- Must carry a walking toy of up to 40 g alone, half of the time, on a smooth table.
- Leg: two 3 mm pegs, 3 mm long and 6 mm apart fore and aft, come down from above. Their flange is 9.4 mm long and reaches 2.4 mm inward and 3.6 mm outward of the pegs. A child pushes the foot on with less than 40 N.
- The robot's weight acts 18 mm inward of the pegs, and up to 10 mm ahead of them.
- The other foot is the same piece, turned round, 36 mm away. As the two pass, one is about 10 mm higher and may droop.
- Room: 15 mm outward of the pegs, 35 mm fore and aft.
- One design for both sides; 200,000 a year.

The weight acts 18 mm inside the leg, so the sole must reach further than that. I give the foot two toes that end 28 mm inward, 10 mm beyond the weight. They lie at the ends of a 60 mm sole, which leaves about 19 mm of support ahead of the weight at its foremost. The middle stays open, and the result is a U that is symmetrical fore and aft and fits either side.

The toes of both feet cross the robot's middle. They are slim, 6.2 mm at the root and 3.7 at the tip, and 4 mm thick with their rib, so they pass within the 10 mm. A bevel under the outer edge lets a drooping toe ride over the other one.

Most of the weight rests on the toes, so a rib runs from the leg out along each.

The foot is ABS, 3.2 mm thick and cored from below to 1.4 mm. The peg holes slip over the pegs and grip on short ribs, 0.1 mm tight.

The part in CadQuery (millimetres):

```python
"""Foot."""

import math
import cadquery as cq

DRAFT = 1
WALL = 1.2
EDGE = 0.4  # radius on edges that a child handles
LEAD_IN = 0.3
PRESS, SLIP, CRUSH_D, CRUSH_RIBS = 0.1, 0.06, 0.3, 3  # push fits slip in their sockets and are tight on short ribs, so that a thumb seats them
END_PLAY = 0.15
PLATE = 1.4
THRUST = 0.1
FOOT_GRIP = 0.8
RIB_WIDE = 1.2
FLANGE_LONG = 9.4
LEG_PEG_D = 3
LEG_PEG_L = 3
LEG_PEG_PITCH = 6
FOOT_L, FOOT_THICK, FOOT_OUT, FOOT_IN, FOOT_CORNER, FOOT_EDGE = 60, 3.2, 4, 3, 2.7, 0.7
TOE_REACH, TOE_TIP, TOE_ROOT = 28, 3.7, 6.2
TAB_WIDE, TAB_REACH, TOE_RIB_HIGH, TOE_RIB_END, TOE_RIB_FADE = 8, 12, 0.8, 25.5, 12
TOE_BEVEL = 1.5  # under the outer edge of each toe, deepest at its tip: a drooping toe rides over the other foot's
CORING_REACH, CORING_TIP = 19, 1.4


def rounded_polygon(corners):
    """An outline through corners (x, y, radius)."""
    points = [(x, y) for x, y, radius in corners]
    shape = cq.Sketch().polygon(points + points[:1])
    for x, y, radius in corners:
        shape = shape.reset().vertices(cq.selectors.NearestToPointSelector((x, y, 0))).fillet(radius)
    return shape.reset()


def push_socket(body, at, size, mouth, floor, ribs_end, lead=LEAD_IN):
    """A hexagon socket that slips over a shaft of that size. Fine ribs on alternate flats run from its floor to ribs_end; they grip the shaft and give way to it."""
    base = cq.Workplane("XY", origin=(*at, floor))
    socket = base.polygon(6, (size + SLIP) / math.cos(math.radians(30))).extrude(mouth - floor)
    lead_in = cq.Solid.makeCone(size / 2, size / 2 + lead, lead, cq.Vector(*at, mouth - lead), cq.Vector(0, 0, 1))
    ribs = (
        base.polarArray((size - PRESS + CRUSH_D) / 2, 30, 360, CRUSH_RIBS)
        .circle(CRUSH_D / 2)
        .extrude(ribs_end - floor)
        .faces(">Z")
        .edges()
        .chamfer(CRUSH_D / 3)
    )
    return body.cut(socket).cut(cq.Workplane(obj=lead_in)).union(ribs)


def toe_inner(x):
    """Where a rear toe's tapering inner edge lies."""
    return FOOT_L / 2 - TOE_TIP - (TOE_ROOT - TOE_TIP) * (x + TOE_REACH) / (TOE_REACH - FOOT_IN)


def foot_outline(inset=0, reach=TOE_REACH, tip=TOE_TIP):
    """A U with tapered toes, which end that wide at that reach, and a round tab on its outer side."""
    half, tab, middle = FOOT_L / 2 - inset, TAB_WIDE / 2 - inset, (FOOT_L / 2 + toe_inner(-reach)) / 2
    outer, inner = FOOT_OUT - inset, inset - FOOT_IN
    rear = [
        (TAB_REACH - inset, tab, tab - THRUST),
        (outer, tab, FOOT_CORNER / 2 + inset),
        (outer, half, FOOT_CORNER - inset),
        (-reach, middle + tip / 2, tip / 2 - THRUST),
        (-reach, middle - tip / 2, tip / 2 - THRUST),
        (inner, FOOT_L / 2 - TOE_ROOT + inset, FOOT_CORNER + inset),
    ]
    return rounded_polygon(rear + [(x, -y, radius) for x, y, radius in rear[::-1]])


def toe_bevel(way):
    """A wedge off the sole's outer edge along a toe, at 45 degrees; it runs out at the foot's corner."""
    sections = []
    for x, deep in ((-TOE_REACH, TOE_BEVEL), (FOOT_OUT - FOOT_CORNER - EDGE, 0)):
        corners = [(-deep - EDGE, -EDGE), (EDGE, -EDGE), (EDGE, deep + EDGE)]
        sections.append(cq.Wire.makePolygon([cq.Vector(x, way * (FOOT_L / 2 + y), z) for y, z in corners], close=True))
    return cq.Workplane(obj=cq.Solid.makeLoft(sections, True))


def toe_rib(way, start, corner):
    """The round-topped rib that runs from the leg to a toe, and fades out there."""
    end = (-TOE_RIB_END, way * (FOOT_L - TOE_TIP) / 2)
    points = [(0, way * start), (0, way * corner), end]
    path = cq.Wire.makePolygon([cq.Vector(x, y, FOOT_THICK) for x, y in points]).fillet(FOOT_CORNER + EDGE)
    rib = (
        cq.Workplane("XZ", origin=(0, way * start, FOOT_THICK))
        .slot2D(2 * TOE_RIB_HIGH, RIB_WIDE, 90)
        .sweep(path)
    )
    top, bottom = FOOT_THICK + TOE_RIB_HIGH + THRUST, FOOT_THICK - THRUST
    ramp = (
        cq.Workplane("XZ")
        .moveTo(FOOT_OUT, top)
        .lineTo(TOE_RIB_FADE - TOE_RIB_END, top)
        .tangentArcPoint((EDGE - TOE_RIB_END, bottom), relative=False)
        .lineTo(FOOT_OUT, bottom)
        .close()
        .extrude(FOOT_L, both=True)
    )
    return rib.intersect(ramp)


rib_start, rib_corner = FLANGE_LONG / 2 + END_PLAY, (FOOT_L - TOE_ROOT) / 2

# drafted both ways from the level at which the bevels end
outline = cq.Workplane("XY", origin=(0, 0, TOE_BEVEL)).placeSketch(foot_outline())
foot = (
    outline.extrude(FOOT_THICK - TOE_BEVEL, taper=DRAFT)
    .union(outline.extrude(-TOE_BEVEL, taper=DRAFT))
    .faces(">Z")
    .edges()
    .fillet(FOOT_EDGE)
)

# cored from the sole
coring = (
    foot_outline(WALL, CORING_REACH, CORING_TIP)
    .push([((FOOT_OUT - FOOT_IN) / 2, 0)])
    .rect(FOOT_OUT + FOOT_IN, 2 * (rib_start + WALL), mode="s")
    .reset()
    .push([((TAB_WIDE / 2 + WALL - FOOT_IN) / 2, 0)])
    .rect(TAB_WIDE / 2 + WALL + FOOT_IN, 2 * rib_start, mode="s")
    .reset()
)
foot = foot.cut(cq.Workplane("XY").placeSketch(coring).extrude(FOOT_THICK - PLATE))

for way in (-1, 1):
    foot = foot.union(toe_rib(way, rib_start, rib_corner)).cut(toe_bevel(way))
    foot = push_socket(foot, (0, way * LEG_PEG_PITCH / 2), LEG_PEG_D, FOOT_THICK, 0, FOOT_THICK - LEG_PEG_L + LEAD_IN + FOOT_GRIP + CRUSH_D / 3)

result = foot
```
